The swinging arm of a belt tensioner, 150,000 a year. Heights are from the engine face, angles anticlockwise, arm at its free stop. It swings 38° clockwise.

- Pivot: two bushes, 28 mm outside, 12 long, between heights 13.5 and 52.
- Pulley: 75 mm across, between heights 58.5 and 83.5, centre at radius 76, 180°. Bearing 17 × 40 × 12, middle at 71, inner ring 24.4 outside, held by an M10 bolt with its tip at 55. Belt load 550 N.
- Cup: outside radius 34, top 47.5. Its stop (radius to 39.5, heights 32 to 39) spans 51° to 78°. Its locking eye is at −80°, radius 41, top 39, for a 5 mm pin after 35°.
- Spring: 5 × 8 wire, mean radius 24.5, ending at 180°, top 46.8; pushes 1.6 kN anticlockwise.
- Damping shoe: 46 wide, radius 27 to 31, top 48.3, at 90°.
- Friction washer: 59.5 mm, 2 thick, eight 6 mm round tabs at radius 29.2, under a fixed 61 mm plate at 54.
- 17 mm spanner, 80 Nm.

So many features on one piece call for pressure die casting, in A380. Walls are 3 mm and the web 3.5, with 2.5 mm ribs round the post in place of solid metal. Hub bore, washer ring and post are cut in one set-up, so the pulley's axis is parallel to the pivot.

The post's shoulder is 23.5 mm across and touches only the bearing's inner ring. The post enters the bearing by 7.5 mm, so the bolt clamps the ring and not the post.

A skirt overlaps the cup as a dry labyrinth. Two lugs under it straddle the cup's stop and set the 38°. The eye stands at −45°, so it meets the cup's after 35°.

Inside, four seats and an abutment take the spring, and lugs form a pocket for the shoe with 0.2 mm of play at each end. The spanner hexagon is 11 mm tall, and hollow to keep its walls even. It stands 51 mm from the pulley's axis, so a ring spanner passes the rim.

The part in FreeCAD (millimetres):

```python
"""Arm."""

from math import acos, cos, degrees, radians, sin, tan

import FreeCAD as App
import Part
from FreeCAD import Vector

DRAFT, CORE_DRAFT = 1.5, 3
WALL = 3
BLEND, ROOT = 1, 0.6  # radii of edges and of inside corners
STOCK = 0.5
PLATE_Z = 54
WASHER_D = 59.5
WASHER_T = 2
TABS, TAB_D, TAB_R, TAB_ANGLE = 8, 6, 29.2, 25
WASHER_ROOM, TAB_PLAY = 0.5, 0.2  # outward, for swelling and heat; beside each tab
WASHER_Z = PLATE_Z - WASHER_T
BUSH_D = 28
WIRE_W = 5
WIRE_H = 8
COIL_R = 24.5
COILS = 3.5
PITCH = 9.8
SPRING_Z = 4.5  # underside of the lower end
SPRING_H = COILS * PITCH + WIRE_H
COIL_OUT, TOP_END = COIL_R + WIRE_W / 2, COILS * 360 % 360
SEAT_ANGLES, SEAT_W, ABUTMENT_W, ABUTMENT_H = (25, 125, 220, 315), 3, 8, WIRE_H - 0.5  # from each end of the wire
SQUEEZE = 0.1  # the coil is drawn so far into each seat
LEAN_ANGLE = 90
SHOE_ANGLE = TOP_END - LEAN_ANGLE
SHOE_W = 46
SHOE_PLAY, SHOE_WEAR, SHOE_POCKET = 0.2, 1, 1  # beside each end; room to move outward; depth of its pocket in the arm
SHOE_LUG_H, SHOE_LUG_REACH, COIL_ROOM = 10, 80, 1  # angle from the shoe's middle to a lug's far end; room for the coil to open
BASE_PARTING = 32
BAND_D = 62
BOSS_Z = 13
STOP_FROM = 51
STOP_TO = 78
EYE_R, EYE_D, EYE_HOLE, EYE_T = 41, 13, 6.5, 5  # for a locking pin of 5 or 6 mm
ARM_EYE = -45
TRAVEL = 38
ARM_L, HEAD_R = 76, 37.5
ARM_PARTING, DECK_Z, WEB_Z = 40, 48, 56.5  # lower edge of the skirt, underside of the deck, top of the web
FLANK, BACK_R, BACK_ANGLE = 3, 100, 68  # lean of the straight flank; the arched back and where it leaves the head
NOSE_X, NOSE_R = -95, 12
RECESS_R, RING_Z = 33, 53.5
RIM_STEP, RIM_FROM, RIM_TO = 1, -109, 41
PAD = [(-21, 47), (-9, 38, 4.5), (-39, 11, 4), (-46, 25, 30), (-56.5, 34, 4), (-51, 46)]  # x, y, corner radius
PAD_Z, PAD_DRAFT, PAD_EDGE = 62, 10, 2
HEX_AF, HEX_R, HEX_ANGLE, HEX_TURN, HEX_H = 17, 46.5, 139, 26, 11  # for a 17 mm spanner
HEX_DRAFT, HEX_HOLE, HEX_HOLE_DEPTH, HEX_CORE = 0.6, 9.5, 7, 8
SKIRT_R, HUB_R, HUB_Z = 34.6, 17, BOSS_Z + 0.5
HUB_MIDDLE = (HUB_Z + WASHER_Z) / 2
LUG_H, LUG_FROM, FAR_LUG_SPAN = 8, 15, 24  # the lug of the free stop, and the one that takes the spanner's force
NUB_D, NUB_H = 3, 6
RIB_W, RIB_ANGLES = 2.5, (0, 60, 120)  # about the post
SHOULDER_D, POST_H, THREAD_END_Z = 23.5, 7.5, 54.5
POST_CHAMFER = 0.5
PULLEY_Z = 71
BEARING_BORE = 17
BEARING_W = 12
BEARING_Z = PULLEY_Z - BEARING_W / 2
POST_D = BEARING_BORE - 0.02
THREAD_D = 10


def polar(radius, angle, z=0):
    return Vector(radius * cos(radians(angle)), radius * sin(radians(angle)), z)


def lean(height, angle=DRAFT):
    return height * tan(radians(angle))


def turned(body, angle):
    return body.rotated(Vector(0, 0, 0), Vector(0, 0, 1), angle)


def bottom(shape):
    return min(vertex.Z for vertex in shape.Vertexes)


def top(shape):
    return max(vertex.Z for vertex in shape.Vertexes)


def level(shape, z):
    """Whether all corners of an edge or face are at z."""
    return abs(bottom(shape) - z) < 0.01 and abs(top(shape) - z) < 0.01


def filled(*curves):
    """The face inside a closed run of lines and arcs."""
    return Part.Face(Part.Wire([curve.toShape() for curve in curves]))


def disc(radius):
    return Part.Face(Part.Wire(Part.makeCircle(radius)))


def rounded(*corners):
    """A polygon through (x, y) or (x, y, corner radius)."""
    points = [Vector(corner[0], corner[1], 0) for corner in corners]
    bends = []
    for i, point in enumerate(points):
        if any(corners[i][2:]):
            radius = corners[i][2]
            back = (points[i - 1] - point).normalize()
            ahead = (points[(i + 1) % len(points)] - point).normalize()
            half = back.getAngle(ahead) / 2
            reach = radius / tan(half)
            middle = point + (back + ahead).normalize() * (radius / sin(half) - radius)
            bends.append((point + back * reach, middle, point + ahead * reach))
        else:
            bends.append((point,))
    curves = []
    for last, bend in zip(bends[-1:] + bends[:-1], bends):
        curves.append(Part.LineSegment(last[-1], bend[0]))
        if len(bend) > 1:
            curves.append(Part.Arc(*bend))
    return filled(*curves)


def ring(*corners):
    """A section of (r, z) or (r, z, corner radius), revolved about z."""
    section = rounded(*corners).rotated(Vector(0, 0, 0), Vector(1, 0, 0), 90)
    return section.revolve(Vector(0, 0, 0), Vector(0, 0, 1), 360)


def drafted(outline, z0, z1, angle, blend=0):
    """An outline at z0 that narrows toward z1, where its edge is rounded."""
    tip = inset(outline, lean(abs(z1 - z0), angle))
    body = Part.makeLoft(
        [outline.Wires[0].translated(Vector(0, 0, z0)), tip.Wires[0].translated(Vector(0, 0, z1))], True, True
    )
    if blend:
        body = body.makeFillet(blend, [edge for edge in body.Edges if level(edge, z1)])
    return body


def inset(outline, distance):
    """The outline, moved inward."""
    return outline.makeOffset2D(-distance)


def softened(face, radius):
    """The face with its convex corners rounded."""
    return face.makeOffset2D(-radius).makeOffset2D(radius)


def sector(r0, r1, start, end, corner=0):
    middle = (start + end) / 2
    shape = filled(
        Part.Arc(polar(r1, start), polar(r1, middle), polar(r1, end)),
        Part.LineSegment(polar(r1, end), polar(r0, end)),
        Part.Arc(polar(r0, end), polar(r0, middle), polar(r0, start)),
        Part.LineSegment(polar(r0, start), polar(r1, start)),
    )
    if corner:
        shape = softened(shape, corner)
    return shape


def stop_lug(r0, r1, start, end):
    """A lug under the skirt, with draft on all its sides."""
    tip_z, inward = ARM_PARTING - LUG_H, lean(LUG_H)
    far_start, far_end = polar(2 * r1, start), polar(2 * r1, end)
    wedge = drafted(rounded((0, 0), (far_start.x, far_start.y), (far_end.x, far_end.y)), ARM_PARTING, tip_z, DRAFT)
    return ring((r0, ARM_PARTING), (r1, ARM_PARTING), (r1 - inward, tip_z), (r0 + inward, tip_z)).common(wedge)


def bar(r0, r1, y0, y1):
    """A strip along x, rounded at its end r1."""
    return rounded((r0, y0), (r1, y0, 1.3), (r1, y1, 1.3), (r0, y1))


def eye(root_r):
    """A locking eye with flared sides."""
    flare = 15
    tip = Vector(EYE_R, 0, 0) + polar(EYE_D / 2, 90 - flare)
    root = tip.y + lean(tip.x - root_r, flare)
    far_tip = Vector(tip.x, -tip.y, 0)
    return filled(
        Part.Arc(far_tip, Vector(EYE_R + EYE_D / 2, 0, 0), tip),
        Part.LineSegment(tip, Vector(root_r, root, 0)),
        Part.LineSegment(Vector(root_r, root, 0), Vector(root_r, -root, 0)),
        Part.LineSegment(Vector(root_r, -root, 0), far_tip),
    )


def cored(d, z0, z1, angle=CORE_DRAFT, blend=0):
    """A core pin that is d across at its tip z0."""
    return ring((0, z0), (d / 2, z0, blend), (d / 2 + lean(abs(z1 - z0), angle), z1), (0, z1))


def seat_rise(angle):
    """How far the wire has climbed where it meets the seat at that angle from its end."""
    return PITCH * (angle - degrees(SEAT_W / 2 / COIL_R)) / 360 + SQUEEZE


def arm_outline():
    """Round head, straight flank, rounded nose and arched back."""
    back_centre = polar(HEAD_R - BACK_R, BACK_ANGLE)
    flank = polar(HEAD_R, -90 - FLANK)
    back_start = polar(HEAD_R, BACK_ANGLE)
    # Centres of the nose's two corners
    nose_x = NOSE_X + NOSE_R
    upper = Vector(nose_x, back_centre.y + ((BACK_R - NOSE_R) ** 2 - (nose_x - back_centre.x) ** 2) ** 0.5, 0)
    lower = Vector(nose_x, flank.y + lean(flank.x - nose_x, FLANK) + NOSE_R / cos(radians(FLANK)), 0)
    back_end = back_centre + (upper - back_centre) * (BACK_R / (BACK_R - NOSE_R))
    flank_end = lower + polar(NOSE_R, -90 - FLANK)
    return filled(
        Part.Arc(flank, Vector(HEAD_R, 0, 0), back_start),
        Part.Arc(back_start, back_centre + Vector(0, BACK_R, 0), back_end),
        Part.Arc(back_end, upper + polar(NOSE_R, 150), Vector(NOSE_X, upper.y, 0)),
        Part.LineSegment(Vector(NOSE_X, upper.y, 0), Vector(NOSE_X, lower.y, 0)),
        Part.Arc(Vector(NOSE_X, lower.y, 0), lower + polar(NOSE_R, 225), flank_end),
        Part.LineSegment(flank_end, flank),
    )


def washer_outline(room=0, play=0):
    """The wire round the washer and its tabs, with rounded inside corners."""
    disc_r, tab_r, corner = WASHER_D / 2 + room, TAB_D / 2 + play, 0.8 - play
    tab_x, corner_x = TAB_R + room - play, disc_r + corner  # centres of the tabs and of the corners
    root = degrees(acos((corner_x**2 + tab_x**2 - (tab_r + corner) ** 2) / (2 * corner_x * tab_x)))
    step = 360 / TABS
    curves = []
    for i in range(TABS):
        angle = TAB_ANGLE + i * step
        centre = polar(tab_x, angle)
        corners = [polar(corner_x, angle + side * root) for side in (-1, 1)]
        tab_start, tab_end = [centre + (c - centre) * (tab_r / (tab_r + corner)) for c in corners]
        middle_in, middle_out = [
            c + ((centre - c).normalize() + (Vector(0, 0, 0) - c).normalize()).normalize() * corner for c in corners
        ]
        disc_end, disc_start = polar(disc_r, angle - root), polar(disc_r, angle + root)
        curves += [
            Part.Arc(polar(disc_r, angle - step + root), polar(disc_r, angle - step / 2), disc_end),
            Part.Arc(disc_end, middle_in, tab_start),
            Part.Arc(tab_start, polar(tab_x + tab_r, angle), tab_end),
            Part.Arc(tab_end, middle_out, disc_start),
        ]
    return Part.Wire([curve.toShape() for curve in curves])


def arm_casting():
    """The arm, with stock in the hub, on the ring round the washer, and on the post."""
    post, hexagon = Vector(-ARM_L, 0, 0), polar(HEX_R, HEX_ANGLE)
    hex_top, post_top = PAD_Z + HEX_H, BEARING_Z + POST_H
    pockets = inset(arm_outline(), WALL).cut(disc(SKIRT_R + WALL))
    pockets = pockets.cut(disc(THREAD_D / 2 + WALL + 1.5).translated(post))
    rib = Part.makePlane(2 * ARM_L, RIB_W, Vector(-ARM_L, -RIB_W / 2, 0))
    for angle in RIB_ANGLES:
        pockets = pockets.cut(turned(rib, angle).translated(post))
    pad_pocket = (
        inset(rounded(*[corner[:2] for corner in PAD]), WALL + 1)
        .common(inset(arm_outline(), WALL + 1))
        .cut(disc(SKIRT_R + WALL + 1))
    )
    hex_corners = [polar(HEX_AF / 2 / cos(radians(30)), HEX_TURN + 60 * i) for i in range(6)]
    hex_outline = rounded(*[(corner.x, corner.y, BLEND) for corner in hex_corners])

    # Web with its raised pad, trimmed to the outline
    arm = Part.makeBox(3 * ARM_L, 2 * ARM_L, WEB_Z - ARM_PARTING, Vector(-1.5 * ARM_L, -ARM_L, ARM_PARTING))
    arm = arm.fuse(drafted(rounded(*PAD), WEB_Z, PAD_Z, PAD_DRAFT, PAD_EDGE))
    pad_root = App.BoundBox(-ARM_L, 0, WEB_Z - 0.1, 0, 50, WEB_Z + 0.1)
    arm = arm.makeFillet(1.5, [edge for edge in arm.Edges if pad_root.isInside(edge.CenterOfMass)])
    arm = arm.common(drafted(arm_outline(), ARM_PARTING, hex_top, DRAFT))

    # Recess for the front plate, with a lower rim on the side away from the pulley
    arm = arm.cut(drafted(sector(RECESS_R - 3, HEAD_R + 3, RIM_FROM, RIM_TO), WEB_Z, WEB_Z - RIM_STEP, 15))
    sides = [edge for face in arm.Faces if bottom(face) < ARM_PARTING + 0.01 for edge in face.Edges]
    arm = arm.makeFillet(
        0.9, [edge for edge in sides if bottom(edge) > WEB_Z - RIM_STEP - 0.1 and edge.Length > 2 * RIM_STEP]
    )
    arm = arm.cut(
        ring((0, RING_Z + STOCK), (RECESS_R + 0.1, RING_Z + STOCK), (RECESS_R + 0.6, WEB_Z - 0.5, 1),
             (RECESS_R + 1.6, WEB_Z + 0.1), (RECESS_R + 2, PAD_Z), (0, PAD_Z))
    )

    # Spanner hexagon with chamfered corners
    arm = arm.fuse(drafted(hex_outline, PAD_Z - PAD_EDGE, hex_top, HEX_DRAFT).translated(hexagon))
    sides = [edge for face in arm.Faces if top(face) > hex_top - 0.1 for edge in face.Edges]
    arm = arm.makeFillet(ROOT, [edge for edge in sides if top(edge) < PAD_Z + 0.1])
    arm = (
        arm.cut(
            ring((HEX_AF / 2 - 0.4, hex_top), (HEX_AF, hex_top - lean(HEX_AF / 2, 30)), (HEX_AF, hex_top))
            .translated(hexagon)
        )
        .cut(cored(HEX_HOLE - 0.7, hex_top - HEX_HOLE_DEPTH, hex_top).translated(hexagon))
        .cut(cored(HEX_CORE, PAD_Z - 0.5, hex_top, blend=BLEND).translated(hexagon))
    )

    # Underside: ribbed pockets, and the spring room round the hub
    for pocket in pockets.Faces:
        arm = arm.cut(drafted(softened(pocket, 2.2), ARM_PARTING, WEB_Z - WALL - 0.5, CORE_DRAFT, BLEND))
    for pocket in pad_pocket.Faces:
        arm = arm.cut(drafted(softened(pocket, 2), DECK_Z, PAD_Z - WALL - 0.5, CORE_DRAFT, BLEND))
    arm = arm.cut(
        ring((0, ARM_PARTING), (SKIRT_R, ARM_PARTING), (SKIRT_R - lean(DECK_Z - ARM_PARTING, 3.5), DECK_Z), (0, DECK_Z))
    )
    arm = arm.fuse(ring((0, HUB_Z), (HUB_R, HUB_Z, 0.5), (HUB_R + lean(DECK_Z - HUB_Z, 2), DECK_Z), (0, DECK_Z)))
    for end in (HUB_Z, WASHER_Z):
        arm = arm.cut(cored(BUSH_D - 2, HUB_MIDDLE, end, 2.2))
    inward = lean(RING_Z + STOCK - WASHER_Z, CORE_DRAFT)
    washer_room = Part.makeLoft(
        [
            washer_outline(WASHER_ROOM, TAB_PLAY).translated(Vector(0, 0, RING_Z + STOCK)),
            washer_outline(WASHER_ROOM - inward, TAB_PLAY - inward).translated(Vector(0, 0, WASHER_Z)),
        ],
        True,
        True,
    )
    arm = arm.cut(washer_room.makeFillet(0.5, [edge for edge in washer_room.Edges if level(edge, WASHER_Z)]))

    # Spring seats, the abutment for the wire's end, and the lugs and pocket that hold the shoe
    spring_top = SPRING_Z + SPRING_H
    for angle in SEAT_ANGLES:
        seat = drafted(
            bar(HUB_R - 1, COIL_R + 0.8, -SEAT_W / 2, SEAT_W / 2), DECK_Z, spring_top - seat_rise(angle), CORE_DRAFT
        )
        arm = arm.fuse(turned(seat, TOP_END - angle))
    toe = lean(DECK_Z - spring_top + WIRE_H / 4)
    abutment = drafted(bar(HUB_R - 2, COIL_OUT + 2, -toe, ABUTMENT_W - toe), DECK_Z, spring_top - ABUTMENT_H, DRAFT, 0.5)
    arm = arm.fuse(turned(abutment, TOP_END))
    ridge = sector(COIL_OUT + COIL_ROOM, BAND_D / 2 - 0.4, SHOE_ANGLE - SHOE_LUG_REACH, SHOE_ANGLE + SHOE_LUG_REACH, BLEND)
    arm = arm.fuse(drafted(ridge, DECK_Z, DECK_Z - SHOE_LUG_H, DRAFT, 0.5))
    arm = arm.makeFillet(ROOT, [edge for face in arm.Faces if level(face, DECK_Z) for edge in face.Edges])
    shoe_top, shoe_open = DECK_Z + SHOE_POCKET, DECK_Z - SHOE_LUG_H
    shoe_in, shoe_out, shoe_end = COIL_OUT - 0.7, BAND_D / 2 + SHOE_WEAR, SHOE_W / 2 + SHOE_PLAY
    spread = lean(shoe_top - shoe_open)
    shoe_strip = Part.Face(
        Part.makePolygon(
            [
                Vector(0, -shoe_end, shoe_top),
                Vector(0, shoe_end, shoe_top),
                Vector(0, shoe_end + spread, shoe_open),
                Vector(0, -shoe_end - spread, shoe_open),
                Vector(0, -shoe_end, shoe_top),
            ]
        )
    ).extrude(Vector(HEAD_R, 0, 0))
    shoe_pocket = ring(
        (shoe_in, shoe_top), (shoe_out, shoe_top), (shoe_out + spread, shoe_open), (shoe_in - spread, shoe_open)
    ).common(turned(shoe_strip, SHOE_ANGLE))
    arm = arm.cut(shoe_pocket)

    # Stop lugs under the skirt, the nub on its outside and the locking eye
    gain = degrees(lean(ARM_PARTING - BASE_PARTING) / SKIRT_R)
    far = STOP_TO + TRAVEL - gain
    arm = (
        arm.fuse(stop_lug(SKIRT_R, HEAD_R, LUG_FROM, STOP_FROM + gain))
        .fuse(stop_lug(SKIRT_R, SKIRT_R + WALL, far, far + FAR_LUG_SPAN))
        .fuse(
            ring((0, 0), (NUB_D / 2, 0), (NUB_D / 2 - lean(NUB_H, CORE_DRAFT), NUB_H, BLEND), (0, NUB_H))
            .translated(polar(HEAD_R - 0.7, LUG_FROM, ARM_PARTING))
        )
        .fuse(turned(drafted(eye(SKIRT_R + 0.2), ARM_PARTING, ARM_PARTING + EYE_T, CORE_DRAFT, 0.5), ARM_EYE))
        .cut(cored(EYE_HOLE, ARM_PARTING, ARM_PARTING + EYE_T, 4).translated(polar(EYE_R, ARM_EYE)))
    )

    # Pulley post, cored from both ends
    shoulder_r, post_r = SHOULDER_D / 2, BEARING_BORE / 2 + 0.3
    return (
        arm.fuse(
            ring((0, WEB_Z - 1), (shoulder_r + 3, WEB_Z - 1), (shoulder_r + 3, WEB_Z),
                 (shoulder_r + lean(BEARING_Z - WEB_Z, 2), WEB_Z, 1.5), (shoulder_r, BEARING_Z + STOCK),
                 (post_r + lean(POST_H, 2), BEARING_Z + STOCK), (post_r, post_top), (0, post_top)).translated(post)
        )
        .cut(cored(THREAD_D + 2, THREAD_END_Z, ARM_PARTING, blend=ROOT).translated(post))
        .cut(cored(THREAD_D - 3.4, THREAD_END_Z + 2, post_top, 2.2, BLEND).translated(post))
    )


post_end = BEARING_Z + POST_H
sink_r = (THREAD_D + 1) / 2  # a 90 degree countersink, as deep as its radius
arm = (
    arm_casting()
    .cut(Part.makeCylinder(BUSH_D / 2, WEB_Z))
    .cut(Part.makeCylinder(RECESS_R, 1, Vector(0, 0, RING_Z)))
    .cut(
        ring((POST_D / 2, 0), (SHOULDER_D, 0), (SHOULDER_D, POST_H), (POST_D / 2 - POST_CHAMFER, POST_H),
             (POST_D / 2, POST_H - POST_CHAMFER)).translated(Vector(-ARM_L, 0, BEARING_Z))
    )
    .cut(Part.makeCylinder(THREAD_D / 2, post_end - ARM_PARTING, Vector(-ARM_L, 0, ARM_PARTING)))
    .cut(Part.makeCone(0, sink_r, sink_r, Vector(-ARM_L, 0, post_end - sink_r)))
    .removeSplitter()
)

result = arm
Part.show(result)
```
